- Supports the outer end of the pin by which an actuator moves a mower's lift lever. The inner end sits in the lever itself.
- Datum: the lever's pivot axis; positions in mm as (rearward, up).
- Pin: 8 in diameter at (−17, 72). Cross tube: 25 in diameter, 2.5 wall, at (−53, 100), turning with the lever and ending here.
- Sideways there are 6 mm between the actuator rod and a fixed side plate.
- The lever swings 42° rearward and 6° forward from this position. In this part's plane a fixed rail fills everything up to 25 above the pivot.
- With the rod fully in, the actuator's end cap crosses this plane 16.5 from the pin axis.
- Load: 1,240 N at the pin, up to 45 mm off the tube's axis.
- Outdoors; 1,200 a year.

The rail blocks the way to the pivot, so this plate hangs from the cross tube alone and reaches down to the pin.

With 6 mm of room, a flat 4 mm S235 plate leaves 1 mm on each side. It is laser cut and welded round the tube. The pin bears 1,240 / (8 × 4) = 39 MPa. The weld takes 1,240 × 0.045 = 56 N m, or 4.5 kN round the tube's 79 mm circumference; with a 1.75 mm throat, 0.7 of the tube's 2.5 mm wall, that is 33 MPa. The 1,240 N itself adds 1,240 / (79 × 1.75) = 9 MPa, so the weld sees 42 MPa at most.

The edge round the pin has a 13 mm radius, so the actuator's cap stops 3.5 mm short of it. Round the tube the radius is 18 mm, which leaves 5 mm of metal.

The plate also has a tail that runs down to 33 mm above the pivot. With the lever fully forward the tail is still 4 mm above the rail. Both holes are 0.3 mm oversize for easy jigging.

The model, in build123d:

```python
"""Lever cheek. The outer plate of the lift lever. The origin is on the lever's pivot axis, x points rearward and y up; z = 0 is the middle of the sheet."""

from math import acos, atan2, cos, dist, pi, sin
from build123d import *

BEAM_T = 4
ROD_PIN = (-17, 72)
CROSS_TUBE = (-53, 100)
CROSS_TUBE_D = 25
PIN_D = 8
PIN_PLAY = 0.3


def spans(wheels):
    """The direction in which each straight run of a belt faces; wheels are (x, y, r), counter-clockwise."""
    return [atan2(b[1] - a[1], b[0] - a[0]) - acos((a[2] - b[2]) / dist(a[:2], b[:2])) for a, b in zip(wheels, wheels[1:] + wheels[:1])]


def wrapped(wheels, grow=0, plane=Plane.XY):
    """The outline of a band laid round wheels."""
    def on(wheel, angle):
        return wheel[0] + (wheel[2] + grow) * cos(angle), wheel[1] + (wheel[2] + grow) * sin(angle)
    angles = spans(wheels)
    with BuildSketch(plane) as sketch:
        with BuildLine():
            for k, wheel in enumerate(wheels):
                wrap = (angles[k] - angles[k - 1]) % (2 * pi)
                ThreePointArc(on(wheel, angles[k - 1]), on(wheel, angles[k] - wrap / 2), on(wheel, angles[k]))
                Line(on(wheel, angles[k]), on(wheels[(k + 1) % len(wheels)], angles[k]))
        make_face()
    return sketch.sketch


with BuildPart() as part:
    with BuildSketch():
        add(wrapped([(*CROSS_TUBE, 18), (-35, 36, 3), (-6, 50, 3), (-30, 80, 8)]))
        add(wrapped([(*ROD_PIN, 13), (-35, 38, 2), (-7, 51, 2)]))
        with Locations(ROD_PIN):
            Circle((PIN_D + PIN_PLAY) / 2, mode=Mode.SUBTRACT)
        with Locations(CROSS_TUBE):
            Circle((CROSS_TUBE_D + PIN_PLAY) / 2, mode=Mode.SUBTRACT)
    extrude(amount=BEAM_T / 2, both=True)

result = part.part
```
